This hollow link joins the elbow of a collaborative robot to its wrist. Datum: the elbow's mouth face, z = 0 on the link's axis, with z toward the wrist.

- Elbow mouth: bore 76 mm, 12 deep, 84 outside. Twenty radial M3 screws at z = -4, every 18° from 9°, the first moved to 13°.
- Wrist mouth: face at z = 223, bore 65, 10 deep, 73 outside. Twelve radial M3 screws at z = 227, every 30° from 15°, the one at 165° moved to 161°.
- The screws reach 5.2 mm past either bore and clamp the link.
- Bending: 204 N m peak from the elbow.
- A cable with a plug of 11 × 10 mm passes through.
- Folded to the elbow's limit, 160° from straight, the upper arm comes within 96 mm of the axis from z = 110 to 170; leave 45 mm for a hand.
- Smooth outside, IP54, 0 to 45 °C.
- 1,000 a year.

The hand gap allows a radius of 51 mm at mid-length, while the ends must meet 84 and 73 mm, so a straight link would pass too. The link is waisted all the same, to about 62 mm, which saves metal and leaves the hand over 60 mm. With a 3.5 mm wall its section modulus there is 8,750 mm³, and 204 N m gives 23 MPa, low for A356-T6.

At 1,000 a year a gravity die pays. The room inside is wider than both end openings, so a sand core forms it.

Only the ends are machined. The spigots are 75.96 and 64.96 mm across, 0.04 under their bores, and stop 0.5 mm short of the mouths' floors, so that the outer faces meet first. Their walls are 6 mm thick, twice the screw's diameter, and tapped right through. The narrowest bore, 53 mm, passes the plug easily. Paint covers the outside.

The model, in build123d:

```python
"""Forearm."""

import functools
import math
from collections import namedtuple
from build123d import *

PLAY = 0.04
LEAD = 0.5  # lead-in chamfer
Bolts = namedtuple("Bolts", "m length count circle start odd", defaults=[0, 0])  # odd: the first hole stands so many degrees aside, and clocks the piece
Seam = namedtuple("Seam", "d spigot depth band m length count")
ELBOW_SEAM = Seam(84, 76, 12, 6, 3, 8, 20)
CUFF_SEAM = Seam(73, 65, 10, 6, 3, 8, 12)
BAND_T = 1.2
BAND_LIP = 1
SEAM_GAP = 0.5
FOREARM_ROWS = ((0, 42, 42), (56, 36.5, 37), (112, 31.5, 32.5), (167, 31.5, 32.5), (223, 36.5, 36.5))
SEAM_ODD = 4  # one screw of each seam stands aside and clocks it
DOWN = (Align.CENTER, Align.CENTER, Align.MAX)


def polar(r, angle, z=0):
    return Vector(r * math.cos(math.radians(angle)), r * math.sin(math.radians(angle)), z)


def swell(flat, corner, angle):
    """The radius of a rounded square."""
    return flat + (corner - flat) * math.sin(math.radians(2 * angle)) ** 2


def loop(points):
    return Wire([Edge.make_spline(points, periodic=True, parameters=list(range(len(points) + 1)))])


def rounded_square(z, flat, corner):
    return Face(loop([polar(swell(flat, corner, a), a, z) for a in range(165, 525, 15)]))


def row_at(rows, z, inset=0):
    """The row at any height, on the smooth curve through the given ones."""
    shares = [math.prod((z - other[0]) / (row[0] - other[0]) for other in rows if other is not row) for row in rows]
    return (z, *(sum(share * row[i] for share, row in zip(shares, rows)) - inset for i in (1, 2)))


@functools.cache
def barrel(rows, low, high, inset=0):
    """The skin between two heights, or the room that lies inset within it."""
    with BuildPart() as body:
        loft([rounded_square(*row_at(rows, low + (high - low) * k / 8, inset)) for k in range(9)])
    return body.part


def section(points):
    """Half the section of a round piece, from (diameter, z) corners; a third number chamfers that corner."""
    return Face(Wire.make_polygon([(d / 2, 0, z) for d, z in chamfered(points)]))


def chamfered(points):
    out = []
    for before, here, after in zip([points[-1], *points[:-1]], points, [*points[1:], points[0]]):
        if len(here) == 2:
            out.append(tuple(here))
            continue
        for other in (before, after):
            share = here[2] / math.hypot((other[0] - here[0]) / 2, other[1] - here[1])
            out.append((here[0] + (other[0] - here[0]) * share, here[1] + (other[1] - here[1]) * share))
    return out


def angles(bolts):
    return [bolts.start + 360 * k / bolts.count + bolts.odd * (k == 0) for k in range(bolts.count)]


def seam_spots(seam, d=None):
    """The radial screws of a seam, in the coordinates of its mouth: on the floor of the groove that the mouth has for a rubber band, or on another diameter."""
    r, z = (d or seam.d - 2 * BAND_T) / 2, -BAND_LIP - seam.band / 2
    return [Location(Plane(polar(r, a, z), x_dir=(0, 0, 1), z_dir=polar(1, a))) for a in angles(Bolts(seam.m, seam.length, seam.count, d, 180 / seam.count, SEAM_ODD))]


def cut_bores(places, d, depth):
    with Locations(*places):
        Cylinder(d / 2, depth, align=DOWN, mode=Mode.SUBTRACT)


def turned(profile):
    with BuildPart() as piece:
        revolve(section(profile), Axis.Z)
    return piece.part


def spigot_bore(seam):
    return seam.spigot - 4 * seam.m


def tube_ends(rows, first, last):
    """Each seam of a tube, with the place of the mouth that takes it."""
    return (first, Location()), (last, Pos(0, 0, rows[-1][0]) * Rot(0, 180, 0))


@functools.cache
def tube_room(rows, wall, first, last):
    length = rows[-1][0]
    side = [(row_at(rows, z, wall)[1], z) for z in (16 + (length - 32) * k / 8 for k in range(9))]
    low, high = spigot_bore(first) / 2, spigot_bore(last) / 2
    with BuildPart() as room:
        with BuildSketch(Plane.XZ):
            with BuildLine():
                Spline(side)
                Polyline(side[-1], (high, length - 5), (high, length + 40), (0, length + 40), (0, -40), (low, -40), (low, 5), side[0])
            make_face()
        revolve(axis=Axis.Z)
    return room.part


def tube(rows, wall, first, last):
    with BuildPart() as part:
        add(barrel(rows, 0, rows[-1][0]))
        for seam, at in tube_ends(rows, first, last):
            with Locations(at):
                add(turned([(0, 0), (seam.spigot - PLAY, 0), (seam.spigot - PLAY, SEAM_GAP - seam.depth, LEAD), (0, SEAM_GAP - seam.depth)]))
        add(tube_room(rows, wall, first, last), mode=Mode.SUBTRACT)
        for seam, at in tube_ends(rows, first, last):
            cut_bores([at * spot for spot in seam_spots(seam)], seam.m, seam.length + 1)
    return part.part


FOREARM_TUBE = (FOREARM_ROWS, 3.5, ELBOW_SEAM, CUFF_SEAM)

result = tube(*FOREARM_TUBE)
```
